Glue drips and dust must stay off the rails of a moving table, and this fixed cover keeps them off. It spans 536 mm between two end plates that hold it with M3 screws at ±55 from the centre line, 17.5 above the deck. All heights are from the deck. Under it runs a saddle, 88 wide at its top, height 15.5, that slopes out to wings at height 10 from ±49 to ±63. End blocks reach ±50 and height 17. Over it passes the table, with its underside at 24 and its legs' inner faces at ±60.5. Nothing may touch while the table moves, even with a hand resting on the middle of the cover with 20 N. We need 400 a year.

The cover lives in the gap between a saddle and the table that bridges it, so it has to be thin and straight over 536 mm. An extrusion in 6063-T6 does that with no forming.

The top is 2.5 mm thick and 118 wide. It leaves 3.5 mm over the saddle, 2.5 under the table and 1.5 beside the legs. Along each edge runs a solid corner, 7.5 mm high, which stiffens the cover and takes the M3 end threads, 8 deep. From it a 2 mm skirt hangs to 1.5 above the wings, so drips fall on the deck, well outside the rails. The wings pass 2 mm above the deck there, so drips must be wiped off before they set.

Held only at its ends, the cover sags about 0.1 mm by its own weight and 0.6 under 20 N. A push of 50 N at the middle would use up the gap over the wings.

The part in CadQuery (millimetres):

```python
"""Y cover. z is the height above the bench, with the deck at z = 130; y runs from the cover's front end."""

import cadquery as cq

PITCH = {3: 0.5, 4: 0.7, 5: 0.8, 6: 1.0}
Y_COVER_HALF, Y_COVER_TOP, Y_COVER_T, Y_SKIRT_Z, Y_COVER_END, Y_PLATE_T = 59, 151.5, 2.5, 141.5, 540, 2
Y_COVER_PORT = (55, 147.5)
BOTH = (-1, 1)

Y_COVER_L = Y_COVER_END - 2 * Y_PLATE_T


def tapped(size, depth, points):
    """Cutters for blind tapped holes that run along +y from the front end, each with its deeper pilot drill."""
    pitch = PITCH[size]
    thread = cq.Workplane("XZ").pushPoints(points).circle(size / 2).extrude(-depth)
    pilot = cq.Workplane("XZ").pushPoints(points).circle((size - pitch) / 2).extrude(-(depth + 2 * pitch))
    return thread.union(pilot)


def y_cover_section():
    """Half of the section as (x, z, corner radius)."""
    boss, skirt, under = Y_COVER_PORT[0] - 3.5, Y_COVER_HALF - 2, Y_COVER_PORT[1] - 3.5
    return [
        (Y_COVER_HALF, Y_COVER_TOP, 1),
        (Y_COVER_HALF, Y_SKIRT_Z, 0.6),
        (skirt, Y_SKIRT_Z, 0.6),
        (skirt, under, 0.6),
        (boss, under, 2),
        (boss, Y_COVER_TOP - Y_COVER_T, 1),
    ]


section = y_cover_section()
half = [(x, z) for x, z, _ in section]
cover = (
    cq.Workplane("XZ")
    .polyline(half + [(-x, z) for x, z in reversed(half)])
    .close()
    .extrude(-Y_COVER_L)
)
for x, z, radius in section:
    for s in BOTH:
        corner = cq.selectors.NearestToPointSelector((s * x, Y_COVER_L / 2, z))
        cover = cover.edges(corner).fillet(radius)

front = tapped(3, 8, [(s * Y_COVER_PORT[0], Y_COVER_PORT[1]) for s in BOTH])
rear = front.mirror("XZ", (0, Y_COVER_L / 2, 0))

result = cover.cut(front).cut(rear)
```
